Inside a motor's earthed iron terminal box, this board carries six brass studs and insulates them from each other and from the box at up to 690 V, with at least 10 mm of surface between phases. The studs stand on a 28 mm grid, three by two. Each has a hexagonal collar, 10 mm across flats, whose top is 20 mm above the box floor, and a 7 mm grooved shank that ends 14 mm below that top. They must not turn or pull out under 3 N m on their nuts, year after year, warm. Two M5 screws 90 mm apart, on the centre line of the long side, hold the board to the floor. Flat links may bridge any neighbouring studs, 27 mm or more above the floor. Volume: 6,000 boards a year.

Warm studs under constant load would creep in a thermoplastic, so I take BMC, a glass-filled thermoset, compression moulded round the studs. Groove and collar are then locked in without any fastener.

The block is 76 x 52 mm and 18 high. The collars stand 2 mm proud, so lugs press on brass and never on plastic. Below each shank 6 mm of solid material remain.

Between collars there are over 16 mm of surface in every direction. Two ribs, 2.5 high, lengthen the path between phases and catch dirt; their tops are at 20.5, well under the links.

Slots cored 12 mm deep from below leave about 6.5 mm round each shank, so the thick block cures evenly. Ears 6 thick reach out to the M5 screws, in line with the middle and clear of both stud rows. The outer walls have 1.5 degrees of draft.

CAD program (CadQuery, mm):

```python
"""Terminal board."""

import math

import cadquery as cq

DRAFT = 1.5
BOARD_L, BOARD_W, BOARD_H, BOARD_EAR_T, BOARD_RIB_H, BOARD_SCREWS = 76, 52, 18, 6, 2.5, 90
STUD_PITCH, STUD_SEAT, STUD_L, STUD_COLLAR = 28, 20, 22, 7.5
ANCHOR_R, ANCHOR_NECK_R, ANCHOR_L, ANCHOR_GROOVE = 3.5, 3, 14, (-11.5, -9)
CLEARANCE = {5: 5.5, 6: 6.6, 10: 11}
HEXAGON = {5: (8, 3.5, 4.7), 6: (10, 4, 5.2), 10: (16, 6.4, 8.4)}
board_screws = cq.Workplane("XY").rarray(BOARD_SCREWS, 1, 2, 1)
studs = cq.Workplane("XY", origin=(0, 0, STUD_SEAT)).rarray(STUD_PITCH, STUD_PITCH, 3, 2)


def make_terminal_stud():
    """The lugs seat on its collar at z = 0; collar and groove lock it in the board."""
    shank = cq.Workplane("XY").circle(6 / 2).extrude(STUD_L)
    collar = cq.Workplane("XY").polygon(6, HEXAGON[6][0] / math.cos(math.radians(30))).extrude(-STUD_COLLAR)
    anchor = (
        cq.Workplane("XZ")
        .polyline([(0, 0), (ANCHOR_R, 0), (ANCHOR_R, ANCHOR_GROOVE[1]), (ANCHOR_NECK_R, ANCHOR_GROOVE[1]), (ANCHOR_NECK_R, ANCHOR_GROOVE[0]),
                   (ANCHOR_R, ANCHOR_GROOVE[0]), (ANCHOR_R, -ANCHOR_L), (0, -ANCHOR_L)])
        .close()
        .revolve(360, (0, 0, 0), (0, 1, 0))
    )
    return collar.union(anchor).union(shank)


def terminal_board_body():
    """The board as if no studs were moulded in."""
    block = (
        cq.Workplane("XY")
        .placeSketch(cq.Sketch().rect(BOARD_L, BOARD_W).vertices().fillet(5))
        .extrude(BOARD_H, taper=DRAFT)
    )
    ears = cq.Workplane("XY").slot2D(BOARD_SCREWS + 14, 14).extrude(BOARD_EAR_T, taper=DRAFT)
    # creepage ribs between the phases; in star the links pass over them
    ribs = (
        cq.Workplane("XY", origin=(0, 0, BOARD_H))
        .rarray(STUD_PITCH, 1, 2, 1)
        .slot2D(BOARD_W - 4, 3, 90)
        .extrude(BOARD_RIB_H, taper=3)
    )
    # cored out between the studs
    cores = (
        cq.Workplane("XY")
        .rarray(STUD_PITCH, 1, 2, 1)
        .slot2D(BOARD_W - 10, 8, 90)
        .rarray(STUD_PITCH, 1, 3, 1)
        .slot2D(11, 8)
        .extrude(BOARD_H - BOARD_EAR_T, taper=DRAFT)
    )
    screw_hole = cq.Solid.makeCone(CLEARANCE[5] / 2 + 0.15, CLEARANCE[5] / 2, BOARD_EAR_T)
    screw_holes = board_screws.eachpoint(lambda loc: screw_hole.moved(loc))
    return block.union(ears).union(ribs).cut(cores).cut(screw_holes)


stud = make_terminal_stud().val()
board = terminal_board_body().cut(studs.eachpoint(lambda loc: stud.moved(loc), True))

result = board
```
